- Joins the right foot of a small walking robot to its ankle servo; visible, and knocked when it trips.
- Datum: ankle axis, over the middle of the foot; X forward, Y to the robot's left, Z up, mm.
- Servo horn on the outer side, face at y = -15: 16 across, four 2 mm screws on a 12 circle, 3 deep at most.
- On the inner side a bearing, 15 outside, from y = 15.8 to 18.8; the shin reaches y = 14.3.
- The servo's nose turns within 13.8 of the axis. The shin leans 90° back, where the 20 wide servo lies level, and 69° forward.
- The foot's seat is at z = -8.8, its plan x -19.5 to 34, y ±20. Ahead of x = 30.65, and behind x = -14.15 outside y ±14.7, the foot rises to z = -6.1; between, the heel is cut down to z = -10.6 for the servo. A tongue on the seat, x 23.15 to 25.25, y ±4.85, rises to z = -7.1 and locates the bracket's toe. 2 mm screws, 8 long, come up from z = -12 at (±11.2, ±16.8).
- Loads: 8.6 N from the floor, 0.6 N m about the axis.
- One a robot, 20,000 a year.

The servo turns between two supports, so the bracket is a pair of cheeks, each 4.4 mm thick at the foot, tied together at the toe. PC-ABS is tough enough for trips and takes the visible colour. Slides in the mould form the cheeks' outer faces.

The outer cheek lies on the horn. Its screws are sunk to leave 2.2 mm under their heads, so a 5 mm screw has 2.8 mm in the horn. The inner cheek holds the bearing on crush ribs against a 0.8 mm lip.

Between the cheeks I clear a radius of 14.3 mm for the servo's corners. Behind the axis there is no floor at all: with the shin lying back, the servo reaches z = -10, below the foot's seat at -8.8. The tie is therefore a 2.7 mm web from about x = 13 to 30.5. The four foot screws go 4.8 mm into the feet of the cheeks.

CAD program (build123d, mm):

```python
"""Right ankle bracket."""

from math import copysign, cos, radians, sin
from build123d import *

DRAFT = 0.6  # degrees, on walls over 3 high
PILOT, CLEAR, HEAD_ROOM = 1.6, 2.3, 4.2  # holes for 2 mm tapping screws
HORN_CIRCLE = 12
SUNK_GRIP = 2.2
HORN_HOLES = [(HORN_CIRCLE / 2, 0), (0, HORN_CIRCLE / 2), (-HORN_CIRCLE / 2, 0), (0, -HORN_CIRCLE / 2)]
SMALL_BEARING = (10, 15, 3)
CRUSH, RIB_D, RIB_ROOM = 0.1, 1, 0.1  # moulded seats and journals stand RIB_ROOM clear of the ring, and their crush ribs reach CRUSH into it
SEAT_LEAD = 0.3
ANKLE_Y = 22
SHIN_IN = -7.3
BUSH_RING = 1.5
FOOT_Y, FOOT_W, FOOT_REAR, FOOT_FRONT, FOOT_R = -15, 40, -19.5, 34, 7
DECK_Z = -6.1
FOOT_Z = -8.8
CHEEK_REAR, CHEEK_FRONT, CHEEK_T, CHEEK_R, CHEEK_EDGE = -14, 30.5, 4.4, 10, 0.7
SWING_R = 14.3  # room for the corners of a servo case
FOOT_SCREWS = [(x, side * 16.8) for x in (-11.2, 11.2) for side in (1, -1)]
TOE_SLOT = (23, 25.4, 10)  # from, to, width
SUB = Mode.SUBTRACT
PLANES = {"X": Plane.YZ, "Y": Plane.XZ, "Z": Plane.XY}


def outline(*corners):
    """A polygon through (u, v) or (u, v, corner radius)."""
    area = sum(a[0] * b[1] - b[0] * a[1] for a, b in zip(corners, corners[1:] + corners[:1]))
    with BuildSketch() as sketch:
        Polygon(*[c[:2] for c in (corners if area > 0 else corners[::-1])], align=None)
        for u, v, radius in (c for c in corners if len(c) == 3 and c[2]):
            fillet(sketch.vertices().sort_by_distance((u, v, 0))[0], radius)
    return sketch.sketch


def rect(u0, u1, v0, v1, radius=0):
    return outline((u0, v0, radius), (u1, v0, radius), (u1, v1, radius), (u0, v1, radius))


def discs(d, spots=((0, 0),)):
    with BuildSketch() as sketch:
        with Locations(*spots):
            Circle(d / 2)
    return sketch.sketch


def joined(*sketches, less=()):
    with BuildSketch() as sketch:
        for one in sketches:
            add(one)
        for one in less:
            add(one, mode=SUB)
    return sketch.sketch


def prisms(sketch, axis, start, end, draft=0):
    """The sketch drawn out along an axis from start to end, narrowing by the draft."""
    way = -1 if axis == "Y" else 1
    solids = []
    for face in sketch.faces():
        face = face if face.normal_at().Z > 0 else -face
        run = Vector(0, 0, abs(end - start))
        solid = Solid.extrude_taper(face, run, draft) if draft else Solid.extrude(face, run)
        solid = solid if (end - start) * way > 0 else solid.mirror(Plane.XY)
        solids.append(solid.moved(PLANES[axis].offset(start * way).location))
    return solids


def rise(sketch, axis, start, end, draft=0, mode=Mode.ADD):
    """Extrudes a sketch into the piece that is being built."""
    add(prisms(sketch, axis, start, end, draft), mode=mode)


def holes(d, spots, axis, start, end, draft=0):
    rise(discs(d, spots), axis, start, end, draft, SUB)


def turned(axis, at, *profile):
    """A profile of (radius, height along the axis), revolved about that axis through the spot."""
    way = -1 if axis == "Y" else 1
    section = Plane.XZ * outline(*[(p[0], p[1] * way, *p[2:]) for p in profile]).face()
    return Solid.revolve(section, 360, Axis.Z).moved(PLANES[axis].location * Pos(*at))


def ribs(d, at, count, start):
    """Crush ribs round a circle of that diameter through their middles."""
    return discs(RIB_D, [(at[0] + d / 2 * cos(turn), at[1] + d / 2 * sin(turn)) for turn in (radians(start + 360 * k / count) for k in range(count))])


def seat(bearing, axis, at, mouth, floor):
    """Cuts a moulded seat for a bearing's outer ring, with a lead-in at its mouth."""
    r, inward = bearing[1] / 2 + RIB_ROOM, copysign(SEAT_LEAD, floor - mouth)
    rise(joined(discs(2 * r, [at]), less=[ribs(bearing[1] + RIB_D - 2 * CRUSH, at, 6, 30)]), axis, mouth, floor, mode=SUB)
    add(turned(axis, at, (0, mouth), (r + SEAT_LEAD, mouth), (r - SEAT_LEAD, mouth + 2 * inward), (0, mouth + 2 * inward)), mode=SUB)


CHEEK_Y = -FOOT_Y  # the outer cheek lies on the horn here
ANKLE_RING_Y = SHIN_IN - ANKLE_Y - FOOT_Y - BUSH_RING  # inner face of the ankle's bearing


def make_left_ankle_bracket():
    outside = CHEEK_Y + CHEEK_T
    with BuildPart() as bracket:
        cheek = outline((CHEEK_REAR, FOOT_Z), (CHEEK_FRONT, FOOT_Z), (CHEEK_FRONT, DECK_Z), (14.6, DECK_Z, 10), (-0.4, 21.5, CHEEK_R), (CHEEK_REAR, DECK_Z + 0.5))
        rise(cheek, "Y", -outside, outside)
        section = outline((-outside, FOOT_Z), (outside, FOOT_Z), (outside - 1, 12), (CHEEK_Y + 0.15, 12), (CHEEK_Y - 0.04, DECK_Z, 1),
                          (-CHEEK_Y + 0.04, DECK_Z, 1), (-CHEEK_Y - 0.15, 12), (-outside + 1, 12))
        rise(section, "X", CHEEK_REAR, CHEEK_FRONT, mode=Mode.INTERSECT)
        flanks = bracket.faces().sort_by(Axis.Y)
        fillet([edge for edge in flanks[0].edges() + flanks[-1].edges() if edge.center().Z > DECK_Z - 0.1], CHEEK_EDGE)
        with BuildPart(mode=SUB):  # room for the servo's nose
            rise(joined(discs(2 * SWING_R), rect(CHEEK_REAR, 0, FOOT_Z, 0)), "Y", -outside, outside)
            rise(outline((CHEEK_Y - 0.08, FOOT_Z - 1), (CHEEK_Y - 0.02, -4), (0.02 - CHEEK_Y, -4), (0.08 - CHEEK_Y, FOOT_Z - 1)), "X", -20, 20, mode=Mode.INTERSECT)
        rise(rect(FOOT_REAR, FOOT_FRONT, -FOOT_W / 2, FOOT_W / 2, FOOT_R), "Z", FOOT_Z, 12, DRAFT, Mode.INTERSECT)
        holes(CLEAR, HORN_HOLES, "Y", CHEEK_Y - 1, outside)
        holes(HEAD_ROOM - 0.2, HORN_HOLES, "Y", CHEEK_Y + SUNK_GRIP, outside)
        seat(SMALL_BEARING, "Y", (0, 0), -outside, ANKLE_RING_Y)
        holes(SMALL_BEARING[1] - 1.6, [(0, 0)], "Y", ANKLE_RING_Y, -CHEEK_Y + 1)
        rise(rect(*TOE_SLOT[:2], -TOE_SLOT[2] / 2, TOE_SLOT[2] / 2, 0.5), "Z", FOOT_Z, DECK_Z, mode=SUB)
        holes(PILOT, FOOT_SCREWS, "Z", FOOT_Z, FOOT_Z + 5.5)
    return bracket.part


shape = make_left_ankle_bracket()

result = shape.mirror(Plane.XZ)
```
